When someone steps on a car's bumper hood, a skid under it should land on the rail and take the weight, up to 1.1 kN. This part holds the skid in the bumper. Measure from the face's outside, the bumper's lower edge and the rail's middle. The skid is a bought levelling foot with an M10 x 40 stud, 95 mm behind the face; it needs height adjustment and room for a spanner, and the rail's top lies 27 mm below the lower edge. The face is 3 mm sheet with 50 mm flanges top and bottom. The hood is 2 mm sheet; its top starts 135 mm above the lower edge and rises from the face at 9°. A 25 x 5 mm bar crosses beneath the hood 240 mm up the slope. With the bumper pushed in, a rail scraper up to 60 mm high comes within 240 mm of the face. A hundred a year.

The weight arrives on the hood and has to reach a stud below it, so the leg is a rib and a bracket in one: 5 mm S235, laser-cut, with its foot folded. The rib runs from the face, under hood and upper flange, to the cross bar, and is welded to all of them. Its lower edge slopes up toward the bar and stays clear of the scraper.

The foot is 46 mm wide and 122 long, 8 mm above the bumper's lower edge and so clear of the lower flange. The rib stands 22 mm beside the stud, which leaves room for nut and spanner. That lever gives 1,100 x 22 = 24 N m. If only half the foot's length works, that is about 95 MPa; 3 mm sheet would reach 260 and yield. An 11 mm hole takes the stud between two nuts, for setting the height. It lies in the folded foot, and is drilled after folding.

CAD program (OpenSCAD, mm):

```openscad
// Skid leg. A rib from the face to the hood's stay, with a folded foot for the skid, which stands on x = 0.

$fn = 96;
eps = 0.01;

CLEAR_M10 = 11;
PLATE = 5;  // the leg's sheet; bent at a radius of one thickness
NOSE_LOW = 60;
NOSE_HIGH = 195;
HOOD_SLOPE = 9;
BUMPER_T = 3;
BUMPER_FLANGE = 50;
HOOD_T = 2;
STAY_AT = 240;
STAY_H = 25;
SKID_Y = 95;
SKID_LEG_Z = 8;     // the foot's height
SKID_LEG_OUT = 27;  // the stud's distance from the rib's far side
SKID_LEG_W = 46;    // the foot's width
SKID_LEG_L = 122;   // the foot's length

web = -SKID_LEG_OUT;
knee = SKID_LEG_Z + 6 * PLATE;
heel = BUMPER_T + SKID_LEG_L;

function arc(centre, r, from, to, steps = $fn / 4) =
    [for (i = [0 : steps])
        let (a = from + (to - from) * i / steps)
        centre + r * [cos(a), sin(a)]];

// A point so far up the hood's slope, and so far under its top.
function on_hood(along, below) = [
    along * cos(HOOD_SLOPE) + below * sin(HOOD_SLOPE),
    NOSE_HIGH - NOSE_LOW + along * sin(HOOD_SLOPE) - below * cos(HOOD_SLOPE)
];

function under_hood(y) =
    NOSE_HIGH - NOSE_LOW + y * tan(HOOD_SLOPE) - HOOD_T / cos(HOOD_SLOPE);

// A rib's edge from the hood, under the beam's upper flange, to the face.
function rib_brow(t = BUMPER_T, snipe = 2 * BUMPER_T) = [
    on_hood(BUMPER_FLANGE + 1, HOOD_T),
    on_hood(BUMPER_FLANGE + 1, HOOD_T + t),
    on_hood(t + snipe, HOOD_T + t),
    [t, under_hood(0) - t - snipe]
];

// Section of the folded foot, from the knee down and out under the skid.
module folded(t, r) {
    bend = [web + r + t, SKID_LEG_Z + r + t];
    polygon(concat(
        [[web, knee]],
        arc(bend, r + t, 180, 270),
        [[web + SKID_LEG_W, SKID_LEG_Z], [web + SKID_LEG_W, SKID_LEG_Z + t]],
        arc(bend, r, 270, 180),
        [[web + t, knee]]
    ));
}

// The rib reaches into the foot's upright by eps.
module rib() {
    polygon(concat(
        [
            [BUMPER_T, knee - eps],
            [heel, knee - eps],
            [heel, knee],
            on_hood(STAY_AT, HOOD_T + STAY_H),
            on_hood(STAY_AT, HOOD_T)
        ],
        rib_brow()
    ));
}

difference() {
    union() {
        translate([0, heel, 0])
            rotate([90, 0, 0])
                linear_extrude(SKID_LEG_L)
                    folded(PLATE, PLATE);
        translate([web, 0, 0])
            rotate([90, 0, 90])
                linear_extrude(PLATE)
                    rib();
    }
    translate([0, SKID_Y, SKID_LEG_Z - eps])
        cylinder(d = CLEAR_M10, h = PLATE + 2 * eps);
}
```
